A walking driver steers a stacker by a handle loop on each side of the tiller's head. Datum: y from the head's middle plane, z from the floor with the tiller upright.
- The plastic head has two level sockets on each side, bore 25.4, at z = 1,035 and 1,159. They start at y = 20; the upper one leaves the head at about y = 46.
- An M4 screw enters the upper socket at y = 30, square to the loop, always from the driver's face of the head.
- Thumb levers reach out to y = 84 between the sockets; a gloved hand needs about 70 mm beyond them.
- Whole width over both loops: 420 at most.
- One loop alone may be pulled with 300 N.
- Touched all day, indoors.
- 240 a year; left and right should be the same piece.

Bent tube gives a closed, smooth loop with no tooling of its own. The sockets call for 25 mm outside, and I take a 2 mm wall in S235, powder coated for the hand.

The loop is a flat U: out from y = 20 at one socket, down at y = 174, and back into the other. That leaves 77 mm between the thumb levers and the tube, and 373 mm over both grips. The bends have a radius of 40 mm on the axis, 1.6 times the diameter.

A 300 N pull on the outer leg acts 128 mm from the head's side. Shared by the two legs, it bends each with 19 Nm, about 25 MPa.

One 4.5 mm hole holds the loop in its upper socket. It passes through both walls, so the same grip turned half round fits the other side with its screw still coming from the driver's face.

CAD program (CadQuery, mm):

```python
"""Grip."""

import cadquery as cq

CLEAR = {3: 3.4, 4: 4.5, 5: 5.5, 6: 6.6, 8: 9, 10: 11, 12: 13.5, 16: 17.5}

GRIP_Y = (20, 174)
GRIP_Z = (1035, 1159)
GRIP_D = 25
GRIP_WALL, GRIP_R, GRIP_SCREW_Y = 2, 40, 30


def make_grip():
    (near, far), (low, high) = GRIP_Y, GRIP_Z
    path = (
        cq.Workplane("YZ")
        .moveTo(near, high)
        .lineTo(far - GRIP_R, high)
        .tangentArcPoint((far, high - GRIP_R), relative=False)
        .lineTo(far, low + GRIP_R)
        .tangentArcPoint((far - GRIP_R, low), relative=False)
        .lineTo(near, low)
    )
    tube = (
        cq.Workplane("XZ", origin=(0, near, high))
        .circle(GRIP_D / 2)
        .circle(GRIP_D / 2 - GRIP_WALL)
        .sweep(path)
    )
    screw_hole = (
        cq.Workplane("YZ", origin=(0, GRIP_SCREW_Y, high))
        .circle(CLEAR[4] / 2)
        .extrude(GRIP_D / 2, both=True)
    )
    return tube.cut(screw_hole)


result = make_grip()
```
